We need a fixed thumb for a child's prosthetic left hand, together with the floor that the residual hand rests on. Origin at the wrist axis: x forward, y across (thumb side negative), z up.

The palm's underside, from x −8.8 to 42.3, is a cylinder of 70 radius about x 17, z 55.7. In front of that the palm's own floor, 2.4 thick, carries on the limb's trough. Its sills, from |y| 28 outward, have 45° dovetail slots at x 22, 18.4 wide, with their roof at z −9.3. They open at the far side and end at y −38. An M3 countersunk screw goes up at x 35.5, y 32.

The limb lies in a trough of 60 radius about x 17, z 40, and presses down with up to 157 N. The shut index finger lands at x 87, y −28, z −57 on a 6.2 × 9 rubber pad, which faces forward and 15° down. It presses with up to 24 N, rearward and down. The cuff's arms, |y| 32 to 37.4, reach 8 round the wrist axis, the screw heads below and behind it reach 10, and both swing 35° down. It will be dropped. Sizes vary from child to child.

Two loads shape this piece: the limb bends the floor, and the finger bends the thumb. It is printed in PLA on its side, so that the layers run from root to tip. The limb then bends the plate across its layers, which is the weak way, so the piece gets five walls and denser infill.

The plate is 5.2 mm thick and grows to 6 mm under the trough. Over about 60 mm between the sills, 157 × 60/8 = 1,180 N mm on a 36 mm wide section gives 5 to 6 MPa on average. Dovetail ribs on both sides hang it from the palm. Its rear edge is cut back for the wrist, and notched for the cuff's arms.

The thumb is hollow with 1.8 mm walls, gabled inside to print without support. At its bend the finger's 24 N acts on a 46 mm lever, and the section of about 22 × 18 mm sees some 2 MPa. A flat on the tip takes the rubber pad, and a dish behind it cradles larger objects.

CAD program (build123d, mm):

```python
"""Thumb."""

import math
from bisect import bisect
from itertools import accumulate, pairwise
from build123d import *

KNUCKLE = (83, 20)  # the axis on which the fingers turn, as (x, z)
KNUCKLE_SHUT = 44.5
WALL, GABLE, ROOM_CORNER = 1.8, 1.05, 3.2  # hollow fingers and thumb: wall, slope of the roof, corner of the floor
PLAY = 0.3  # round a printed slide
SCREW_CLEAR = 3.4
SCREW_HEAD_D = 6.72
ARM_OUT = 37.4
PALM_REAR = -8.8
FLOOR_CENTRE, FLOOR_R, FLOOR_HALF, FLOOR_T = (17, 40), 60, 22, 2.4  # trough in thumb plate and palm
SILL = [(28, -20), (28, -7.6), (31, -4.6), (50, -4.6), (50, -20)]
FINGER = [((8, 4), (8, -18.5), 5.5, 4), ((22.5, 0.3), (24, -24.6), 9, 4.6), ((30, -1.6), (30, -25.4), 9, 3.4),
          ((37, -3.4), (36.5, -26.2), 9, 2.4), ((41, -7), (38.5, -26.6), 9, 3.2), ((49, -13.6), (43, -29.8), 9, 3.6),
          ((57.3, -19.6), (47.6, -33), 9, 2.4), ((60.6, -25.6), (48.6, -34.6), 8, 2.8), ((69, -48.2), (56, -48), 6.6, 2.4),
          ((66.6, -51), (57.7, -51), 5.4, 2), ((65, -52.8), (58.7, -52.8), 3.8, 1.6)]
GRIP_T = 1
GRIP_PROUD = 0.6
THUMB_Y, THUMB_TIP_Y = -29.3, -28.4
THUMB_ROOT = [((-2, -16), (37, -16), 12.8, 2.5, 2.5), ((-1, -19.6), (36, -19.6), 12.7, 2.5, 2.5), ((4, -26), (32.5, -26), 9.4, 2.6, 2.6)]
THUMB = [((-3.6, -13), (33.6, -15), 10.4, 3, 3), ((0.4, -25), (33.2, -25), 10.1, 3.2, 3), ((5.4, -35.5), (33.2, -34), 9.7, 3.2, 3),
         ((11.4, -45), (33.6, -40), 11.2, 3.2, 2.6), ((21.4, -55.6), (35.5, -44.8), 10.8, 3, 2.3), ((33, -62.8), (40, -48.6), 10.2, 3, 2.2),
         ((43, -64.4), (46.5, -51), 10, 3, 2.2), ((52, -66.6), (54.5, -52.2), 10, 3, 2.2), ((59, -67.6), (59.5, -52.8), 9.4, 3, 2.2),
         ((63, -66.5), (63, -55.4), 7.4, 2.6, 2.2)]
THUMB_TIP = [((56, -66.4), (56, -55.5), 8.5, 2.6, 4), ((63, -69), (63, -53.2), 10.8, 2.6, 4.5), ((72, -67.6), (72, -51.4), 12, 2.6, 5),
             ((79, -65.2), (80, -51.9), 10.9, 2.5, 4.6), ((83.6, -62.2), (85.2, -52.6), 8, 2.5, 3.6), ((86.2, -59.8), (88.2, -53.2), 4.9, 2.6, 3)]
THUMB_PAD_AT = 20.9
THUMB_REACH = 87.6  # a small flat breaks the edge above the rubber pad
THUMB_ROOM = [((0.4, -23), (33, -23), 10.2), ((6.4, -35.5), (32.8, -34), 9.6), ((12.4, -44.6), (33.2, -40.4), 10.4), ((22, -54.6), (35.2, -45.2), 10),
              ((33.4, -62), (39.8, -49), 9.4), ((43, -63.8), (46.4, -51.4), 9.2), ((58, -67), (58.6, -53.2), 9), ((72, -66.6), (72, -54), 9), ((79, -64), (80, -53.8), 8)]
THUMB_CHEEK = [(47, 9.3, -61.6, -58), (54.5, 10.6, -65.2, -55), (61.6, 10.7, -66, -51), (63, 10.7, -63.6, -53.6)]  # x, its face from the middle, z0, z1
THUMB_CHEEK_T, THUMB_CHEEK_DROP = 2.4, 2.2  # the far one lies lower
DISH_CENTRE, DISH_RADII = (71, -14), (56, 39.6)  # along the thumb and across it
SEAT_CENTRE, SEAT_R, PLATE_T, PLATE_FRONT = (17, 55.7), 70, 5.2, 42
PLATE_EDGE = [(PALM_REAR, 40.5), (4, 41.9), (17, 42.6), (29, 41.7), (37.5, 39), (PLATE_FRONT, 32)]
WRIST_BAY = 15, 27  # half axes of the room for the wrist, at the plate's rear edge
ARM_BAY = [(PALM_REAR - 1, -5), (PALM_REAR - 1, -22), (-4, -22), (-4, -15.4), (4, -9.8)]  # 4 clear of the cuff's arms at the deepest bend, and 2 of their screw heads
BELLY_T, BELLY_CHAMFER = 6, 5  # the plate under its trough, and the length in which it thins to the palm's floor
RIB_X, RIB_HALF, RIB_UNDERCUT, RIB_TOP, RIB_END = 22, 9, 1.8, -9.5, 38  # the thumb plate's dovetail, in both sills
RIB_EASE = 0.6  # breaks its corners and its leading end, so that the slot has no sharp notch
PLATE_SCREW = (35.5, 32, -15.8)
GRIP_LINE = [FINGER[4][1], FINGER[6][1], FINGER[-1][1], FINGER[-1][0]]
GRIP_SLOPES = [math.degrees(math.atan2(a[1] - b[1], b[0] - a[0])) for a, b in pairwise(GRIP_LINE)]
CUT = Mode.SUBTRACT


def oval(half, up, down, n_up, n_down):
    """A closed outline in XY, 2 x half wide. Fullness 2 is an ellipse, 4 nearly square."""
    edges = []
    for high, n in ((up, n_up), (-down, n_down)):
        turns = [k * math.pi / 400 for k in range(1, 400)]
        fine = [Vector(half * math.copysign(abs(math.cos(t)) ** (2 / n), math.cos(t)), high * math.sin(t) ** (2 / n)) for t in turns]
        fine = [Vector(half, 0), *fine, Vector(-half, 0)]
        run = [0, *accumulate((b - a).length for a, b in pairwise(fine))]
        spots = [(bisect(run, s := run[-1] * k / 12) - 1, s) for k in range(1, 12)]
        points = [fine[i] + (fine[i + 1] - fine[i]) * ((s - run[i]) / (run[i + 1] - run[i])) for i, s in spots]
        ways = [Vector(0, way * math.copysign(run[-1] / 12, high)) for way in (1, -1)]
        edges.append(Edge.make_spline([fine[0], *points, fine[-1]], ways, parameters=list(range(13)), scale=False))
    return Wire(edges)


def even(rows, count):
    """Rows at even steps, on curves that pass through the given ones and never overshoot them."""
    steps = [math.hypot(b[0] - a[0], max(abs(v - u) for u, v in zip(a[1:5], b[1:5]))) for a, b in pairwise(rows)]
    rates = [[(v - u) / h for u, v in zip(a, b)] for (a, b), h in zip(pairwise(rows), steps)]
    inner = [[2 * p * q / (p + q) if p * q > 0 else 0 for p, q in zip(a, b)] for a, b in pairwise(rates)]
    slopes, out = [rates[0], *inner, rates[-1]], []
    for i in range(count):
        s, k = i * sum(steps) / (count - 1), 0
        while k < len(steps) - 1 and s > steps[k]:
            s, k = s - steps[k], k + 1
        t, h = s / steps[k], steps[k]
        out.append([(1 + 2 * t) * (1 - t) ** 2 * a + t * (1 - t) ** 2 * h * p + t * t * (3 - 2 * t) * b + t * t * (t - 1) * h * q
                    for a, b, p, q in zip(rows[k], rows[k + 1], slopes[k], slopes[k + 1])])
    return out


def digit(rows, y, count):
    """A smooth solid that bends in the plane at y, through rows of back, pad, half width and fullness."""
    wires = []
    for x0, z0, x1, z1, half, n_back, n_pad in even([(*a, *b, *rest) for a, b, *rest in rows], count):
        back, pad = Vector(x0, y, z0), Vector(x1, y, z1)
        deep = (pad - back).length / 2
        wires.append(Plane((back + pad) / 2, (0, 1, 0), Vector(0, 1, 0).cross(pad - back)) * oval(half, deep, deep, n_pad, n_back))
    return Solid.make_loft(wires)


def faceted(rings):
    """A solid of flat triangles between rings that have the same number of corners."""
    polygons = [rings[0], rings[-1]]
    for a, b in pairwise(rings):
        for k in range(len(a)):
            polygons += [(a[k - 1], a[k], b[k]), (a[k - 1], b[k], b[k - 1])]
    solid = Solid(Shell([Face(Wire.make_polygon(p)) for p in polygons])).fix()
    return solid if solid.volume > 0 else Solid(solid.wrapped.Complemented())


def hollow(rows, y):
    """The room inside a finger or the thumb. It is gabled toward +y, so that it prints without support."""
    rings = []
    for back, pad, half, *_ in rows:
        back, pad = Vector(back[0], y, back[1]), Vector(pad[0], y, pad[1])
        way, wide = (pad - back).normalized(), half - WALL
        deep = min((pad - back).length / 2 - WALL, (2 * wide - ROOM_CORNER - 0.3) / GABLE)
        corners = [(0, wide), (1, wide - GABLE * deep), (1, ROOM_CORNER - wide), (0.5, -wide)]  # share of the depth, width
        corners += [(-share, across) for share, across in corners[:0:-1]]
        rings.append([(back + pad) / 2 + way * share * deep + Vector(0, across, 0) for share, across in corners])
    return faceted(rings)


def side(y):
    """The plane at y, with x and z as its axes; its normal points to -y."""
    return Plane.XZ.offset(-y)


def round_y(at, d, ys, mode=CUT):
    """A bore or a boss across the hand."""
    with Locations((at[0], sum(ys) / 2, at[1])):
        Cylinder(d / 2, abs(ys[1] - ys[0]), rotation=(90, 0, 0), mode=mode)


def countersink(at, way, length, sunk=3):
    """The hole of a countersunk screw whose head lies at this point and whose shank points that way."""
    head, clear = SCREW_HEAD_D / 2, SCREW_CLEAR / 2
    section = Wire.make_polygon([(0, 0, -sunk), (head + 0.1, 0, -sunk), (head + 0.1, 0, -0.1), (clear, 0, head - clear), (clear, 0, length), (0, 0, length)])
    add(Plane(at, z_dir=way) * Solid.revolve(Face(section), 360, Axis.Z), mode=CUT)


def prism(plane, points, length, mode=Mode.ADD):
    """A polygon on the plane, extruded along its normal."""
    add(Solid.extrude(plane * Face(Wire.make_polygon(points)), plane.z_dir * length), mode=mode)


def prism_y(points, ys, mode=Mode.ADD):
    prism(side(ys[1]), points, ys[1] - ys[0], mode)


def both_sides(points):
    """A section across the hand from its half, as (y, z)."""
    return points + [(-y, z) for y, z in reversed(points)]


def trough(wall=0):
    """The hollow under the limb, or with a wall its outside: a drum across the hand, its ends at 45 degrees."""
    r, half = FLOOR_R + wall, FLOOR_HALF + 0.4 * wall
    section = Wire.make_polygon([(0, y, z) for y, z in both_sides([(half, -r), (half + r / 4, -0.75 * r), (half + r / 4, 0)])])
    return Pos(FLOOR_CENTRE[0], 0, FLOOR_CENTRE[1]) * Rot(0, 45, 0) * Solid.revolve(Face(section), -90, Axis.Y)


def thumb_pad_place():
    """The face on the thumb's tip, z outward: when the fingers are shut, the index finger's strip lies flat on its rubber."""
    x, z = GRIP_LINE[1]
    last_joint = Pos(KNUCKLE[0], THUMB_TIP_Y, KNUCKLE[1]) * Rot(0, KNUCKLE_SHUT, 0) * Pos(x, 0, z) * Rot(0, GRIP_SLOPES[1], 0)
    return last_joint * Pos(THUMB_PAD_AT, 0, -GRIP_PROUD - GRIP_T)


def rib_outline(gap):
    """The dovetail between palm and thumb plate, as (x, z): flanks at 45 degrees."""
    wide, waist, top = RIB_HALF + gap, RIB_HALF - RIB_UNDERCUT + gap, RIB_TOP + gap
    shoulder, ease = RIB_TOP - 1 - 0.4 * gap, RIB_EASE + 0.6 * gap
    half = [(wide - ease, top), (wide, top - ease), (wide, shoulder), (waist, shoulder - RIB_UNDERCUT), (waist, RIB_TOP - 6)]
    return [(RIB_X + w, z) for w, z in both_sides(half[::-1])]


def rib(gap, ys):
    """A length of that dovetail, or with a gap its slot; the end toward the thumb is tapered."""
    rings = [(gap - RIB_EASE / 2, ys[0]), (gap, ys[0] + 2 * RIB_EASE), (gap, ys[1])]
    return Solid.make_loft([Wire.make_polygon([(x, y, z) for x, z in rib_outline(g)]) for g, y in rings], ruled=True)


with BuildPart() as tip:
    add(digit(THUMB_TIP, THUMB_TIP_Y, 8))
    for face in (Plane(thumb_pad_place()), Plane.YZ.offset(THUMB_REACH)):
        split(bisect_by=face, keep=Keep.BOTTOM)
    with BuildSketch(Plane((DISH_CENTRE[0], THUMB_TIP_Y, DISH_CENTRE[1]))):
        Ellipse(*DISH_RADII)
        split(bisect_by=Plane.XZ)
    revolve(axis=Axis((0, THUMB_TIP_Y, DISH_CENTRE[1]), (1, 0, 0)), mode=CUT)

# Seen from above
with BuildPart() as outline:
    with BuildSketch(Plane.XY.offset(-30)):
        with BuildLine():
            near = Spline(*[(x, -y) for x, y in PLATE_EDGE])
            far = Spline(*[(x, y - max(x, 0) / 14) for x, y in PLATE_EDGE])
            Line(near @ 0, far @ 0)
            Line(near @ 1, far @ 1)
        make_face()
        with Locations((PALM_REAR, 0)):
            Ellipse(*WRIST_BAY, mode=CUT)
    extrude(amount=30, dir=(0, 0, 1))

with BuildPart() as thumb:
    # Plate, curved to the palm's seat
    round_y(SEAT_CENTRE, 2 * (SEAT_R + PLATE_T), (-50, 50), Mode.ADD)
    add(trough(BELLY_T))
    add(outline.part, mode=Mode.INTERSECT)
    chamfer_ends = [(x, FLOOR_CENTRE[1] - math.sqrt((FLOOR_R + t) ** 2 - (x - FLOOR_CENTRE[0]) ** 2))
                    for x, t in ((PLATE_FRONT, FLOOR_T), (PLATE_FRONT - BELLY_CHAMFER, BELLY_T + 0.5))]
    prism_y([*chamfer_ends, (PLATE_FRONT, -30)], (-50, 50), CUT)

    add(digit(THUMB_ROOT, THUMB_Y, 7))
    add(digit(THUMB, THUMB_Y, 28))
    add(tip.part)

    # A cheek on each side of the last joint grows out of the shank
    for s, drop in ((-1, 0), (1, THUMB_CHEEK_DROP)):
        add(faceted([[(x, THUMB_Y + s * y, z - drop) for y, z in ((face, z0), (face, z1), (face - THUMB_CHEEK_T, z1), (face - THUMB_CHEEK_T, z0))]
                     for x, face, z0, z1 in THUMB_CHEEK]))
    round_y(SEAT_CENTRE, 2 * SEAT_R, (-50, 50))
    add(trough(), mode=CUT)
    add(hollow(THUMB_ROOM, THUMB_Y), mode=CUT)

    # Dovetails, the screw that locks them, and room for the cuff's arms
    for s in (-1, 1):
        add(rib(0, sorted((s * (SILL[0][0] + 0.5), s * RIB_END))))
    countersink(PLATE_SCREW, (0, 0, 1), PLATE_T + 1, 2 * BELLY_T)
    prism_y(ARM_BAY, (-ARM_OUT - PLAY, ARM_OUT + PLAY), CUT)

result = thumb.part
```
